People pull on this part with bare, often sweaty hands. It covers the end of a round steel bar on a rowing machine, at three places per machine, so 900 a year.

The bar is 25 mm in diameter and straight here. A collar closes one end of the part and an end cap the other; their faces are 150 mm apart and 33 mm across. The finished grip should be 28 to 33 mm across.

One hand pulls with up to 1,075 N, mostly across the bar; assume the worst, that all of it acts along the bar. The part must not turn or creep. It is wiped with disinfectant many times a day, and rings scrape it.

A hard sleeve bonded to the bar can't creep as a pushed-on rubber one can, and it doesn't soak up sweat. I turn it from 6061-T6 aluminium and anodise it against sweat and scratches.

It is 31 mm outside and 150 mm long, which fills the space between collar and cap. Their 33 mm faces stand 1 mm proud all round, so the hand doesn't feel the tube's sharp end.

The bore is 25.4 mm, leaving 0.2 mm all round for epoxy. Even with the whole 1,075 N along the bar, the bond sees only 1,075 / (π × 25 × 150) = 0.09 MPa.

Five grooves, 2 mm wide and 1 mm deep at 25 mm spacing, give the fingers an edge to hold. Under a groove 1.8 mm of wall is left, with the steel bar behind it. Left square, the grooves' ten outer edges would be sharp, and could cut a bare hand that pulls this hard. I round each to 0.5 mm before the tube is anodised; that is half the groove's depth, so the fingers still find an edge.

The model, in CadQuery:

```python
"""Short grip."""

import cadquery as cq

GRIP_D = 31
GRIP_BORE = 25.4
SHORT_GRIP = 150
GRIP_PITCH = 25
GRIP_GROOVE = (2, 1)
GROOVE_ROUND = 0.5  # on the grooves' outer edges, for bare hands


def sleeve(d, bore, length, start=0):
    return (
        cq.Workplane("XY", origin=(0, 0, start))
        .circle(d / 2)
        .circle(bore / 2)
        .extrude(length)
    )


def grip_grooves(length):
    return list(range(GRIP_PITCH, length, GRIP_PITCH))


length = SHORT_GRIP

width, deep = GRIP_GROOVE
tube = sleeve(GRIP_D, GRIP_BORE, length)
for z in grip_grooves(length):
    tube = tube.cut(sleeve(GRIP_D, GRIP_D - 2 * deep, width, z - width / 2))

# The tube's own ends stay square, as the collar and cap stand proud of them
outer_edges = tube.edges(cq.selectors.RadiusNthSelector(-1))
tube = outer_edges.edges("not(<Z or >Z)").fillet(GROOVE_ROUND)

result = tube
```
